Stub axle for a front wheel of a pipe crawler that works in gritty water. A bevel gear drives it; it drives the wheel, and a chain sprocket for the wheel behind. Stations are in mm outward from the crawler's centre plane.

- Bevel gear, bore 10: 28 to 39. Its teeth mesh at 29.5, on a mean radius of 12.5. Sprocket, bore 10: 39 to 47. Both share one 3 × 3 key to DIN 6885, 18 long, ending at 47.
- Bearings 12 × 24 × 6 at 47 to 53 and 60 to 66, with a spacer between them.
- Two seals for a 16 mm shaft: 69 to 81. The axle enters them from outside and must not cut their lips.
- A dirt shield grips 16 mm from 81.5 to 89.7.
- Wheel hub: 90 to 97, with a hexagonal hole 12 across flats.
- Gears, bearings and wheel must be clamped without play.
- Rated torque 4 N m, peak 6 N m; up to 96 N on the wheel at 78.
- 600 a year.

Grit under a seal's lip would groove soft stainless steel. The axle is therefore turned from 304 and ground, and its 16 mm land gets 20 µm of hard chrome.

The diameters fall inward: 16 for the seals, a 14 mm shoulder against the outer bearing, 12.01 for a light press in both bearings, and 9.97 for the gears. A 20° cone from 14 to 16 mm opens the seals' lips gently.

Everything from the bevel gear to the outer bearing is clamped against that shoulder by an M4 screw in the inner end. The shaft stops 0.3 mm short of the stack, so the screw's washer presses on the gear and not on the shaft. The outer end does the same for the wheel: a hexagon 11.9 across flats, 0.3 mm shorter than the hub, with an M6 thread.

At 6 N m the gears' seat, 8.2 mm across where the keyway and the M4 thread weaken it, sees about 60 MPa in torsion. The bevel gear's teeth bend it harder: 6 N m / 12.5 mm = 480 N, 17.5 mm inward of the first bearing, makes 8.4 N m, or 155 MPa on the same 8.2 mm. Together that is about 185 MPa, under the 205 MPa at which annealed 304 yields, but with only a tenth to spare. The bending also reverses with every turn. At the rated 4 N m it is 5.6 N m, or 58 MPa on the full 9.97 mm; the keyway's end and the step beside it may treble that to about 175 MPa, still under the 200 MPa or so that 304 bears in lasting reversed bending. The key presses on its seat under the bevel gear with 1,200 N / (8.5 × 1.8) = 78 MPa.

The model, in build123d:

```python
"""Front axle. z = 0 lies at station 28, where the bevel gear begins, and z points outward."""

from math import radians, tan
from build123d import *

FIT = 0.05  # play of a spigot, off the shaft
PRESS = 0.01  # interference under a bearing's inner ring: k5, ground
LEAD = 0.5  # lead-in chamfer
SEAL_LEAD = 20  # the cone over which a shaft enters its seal, in degrees: DIN 3760
KEY = 3
KEY_SUNK = 1.8
WIDTH = 212
WHEEL_W = 35
SPOKE_T = 12
SPOKE_SUNK = 4
HUB_T = 7
HEXAGON = 12
WHEEL_Y = WIDTH / 2 - WHEEL_W
HUB_Z = WHEEL_W - SPOKE_SUNK - SPOKE_T
MOTOR_Y = 17
MITRE_FRONT = 11
AXLE_BEARING = (12, 24, 6)  # 6901
AXLE_SEAL, AXLE_SHOULDER_D = (16, 26, 6), 14  # two pressure seals back to back, with grease between them: one keeps the crawler's inner pressure in, the other the water out
BEARING_Y = (47, 60)
CLIP_Y = BEARING_Y[1] + AXLE_BEARING[2]
AXLE_END_D, NIP = 10, 0.3  # each axle ends this much short of its stack, so that the end screw clamps it
WHEEL_TAP = 13
HUB_TAP = 10
FRONT_AXLE_Y = MOTOR_Y + MITRE_FRONT
PITCH = {1.6: 0.35, 2: 0.4, 2.5: 0.45, 3: 0.5, 4: 0.7, 6: 1}
CUT = Mode.SUBTRACT
DOWN = Rot(180, 0, 0)


def section(*points):
    """Half the section of a round piece, as (diameter, z); a third number is a chamfer at that corner."""
    corners = [Vector(p[0] / 2, p[1]) for p in points]
    outline = []
    for k, p in enumerate(points):
        here, neighbours = corners[k], (corners[k - 1], corners[(k + 1) % len(points)])
        outline += [here + (other - here).normalized() * p[2] for other in neighbours] if len(p) > 2 else [here]
    return Plane.XZ * Face(Wire.make_polygon(outline))


def cone_length(small, large):
    return (large - small) / 2 / tan(radians(SEAL_LEAD))


def tapped(d, depth, pitch=None):
    """A blind tapped hole down from each current location; its core hole goes 1.5 pitches deeper and ends in the drill's point."""
    pitch = pitch or PITCH[d]
    core, drilled = d - pitch, depth + 1.5 * pitch + 0.1
    add(Solid.revolve(section((0, 0), (d, 0), (d, -depth), (core, -depth), (core, -drilled), (0, -drilled - core / 2 * tan(radians(20)))), 360, Axis.Z), mode=CUT)


def key_seat(d, start, end):
    """The seat for a key in a shaft of diameter d, on +x, from z = start to end."""
    with BuildSketch(Plane.YZ.offset(d / 2 - KEY_SUNK)) as s:
        with Locations((0, (start + end) / 2)):
            SlotOverall(end - start, KEY, rotation=90)
    return s.sketch


start = FRONT_AXLE_Y

step, collar, hub = BEARING_Y[0] + NIP - start, CLIP_Y - start, WHEEL_Y + HUB_Z - start
end, journal, land, seat = hub + HUB_T - NIP, AXLE_BEARING[0] + PRESS, AXLE_SEAL[0], AXLE_END_D - 0.03
with BuildPart() as p:
    revolve(section((0, NIP), (seat, NIP, LEAD), (seat, step), (journal, step, LEAD), (journal, collar),
                    (AXLE_SHOULDER_D, collar), (land, collar + cone_length(AXLE_SHOULDER_D, land)), (land, hub, 0.3), (0, hub)), Axis.Z)
    with BuildSketch(Plane.XY.offset(hub)):
        RegularPolygon((HEXAGON - 2 * FIT) / 2, 6, major_radius=False)
    extrude(amount=end - hub)
    extrude(key_seat(seat, -KEY, BEARING_Y[0] - start), KEY, mode=CUT)
    with Locations((0, 0, end)):
        tapped(6, WHEEL_TAP)
    with Locations(Pos(0, 0, NIP) * DOWN):
        tapped(4, HUB_TAP)

result = p.part
```
